A pool floor cleaner weighs only a few newtons under water and must hang upright while it sinks. Its ballast lies low; this part supplies lift high up, one on each side. Each must give at least 0.5 N net in chlorinated water 1.3 m deep, for years.

It stands on a flat plate. Taking the plate's top as z = 0 and the middle between two pegs as the origin, the pegs stand at y = ±25. They are 16 mm tall, 7.3 mm across at the foot and 7.0 mm at the top. The free room is 34 mm in x, 100 mm in y and 38 mm in z. It must go on by hand from above, without tools or glue, and stay on when the cleaner is turned over. Yearly need: 300,000.

A hollow box would give the lift until its first leak, so I use closed-cell foam, expanded to shape in a shut mould.

The block is 28 × 90 mm at its foot and 30 mm high. It displaces about 69 cm³, which is 0.68 N of lift before its own small weight, so 0.5 N net is safe. The sides taper by 2° to leave the mould, the upright corners have a 7 mm radius and the top edge is rounded by 4 mm.

Two blind holes, 50 mm apart and 18 mm deep, take the pegs. They run from 6.5 mm at the mouth to 6.1 mm at the bottom, about 0.85 mm tighter than the pegs all the way up. The foam grips by that squeeze alone, and the 2 mm left over the pegs lets the block sit flat on the plate.

CAD program (CadQuery, mm):

```python
"""Trim float."""

import math
import cadquery as cq

DRAFT = 0.6  # degrees, on the peg holes
LEAN = math.tan(math.radians(DRAFT))
BOTH = (1, -1)
TRIM_FLOAT = (28, 90, 30)
TRIM_PEG_Y = 25


def post(at, d, root, tip, lean=LEAN):
    """An upright round that has this diameter at its tip and grows toward its root."""
    height = abs(tip - root)
    return cq.Solid.makeCone(
        d / 2 + height * lean, d / 2, height, cq.Vector(*at, root), cq.Vector(0, 0, tip - root)
    )


def make_trim_float():
    width, length, height = TRIM_FLOAT
    outline = cq.Sketch().rect(width, length).vertices().fillet(7)
    foam = (
        cq.Workplane("XY")
        .placeSketch(outline)
        .extrude(height, taper=2)
        .faces(">Z")
        .edges()
        .fillet(4)
    )
    for side in BOTH:
        foam = foam.cut(cq.Workplane(obj=post((0, side * TRIM_PEG_Y), 6.1, 0, 18)))
    return foam


result = make_trim_float()
```
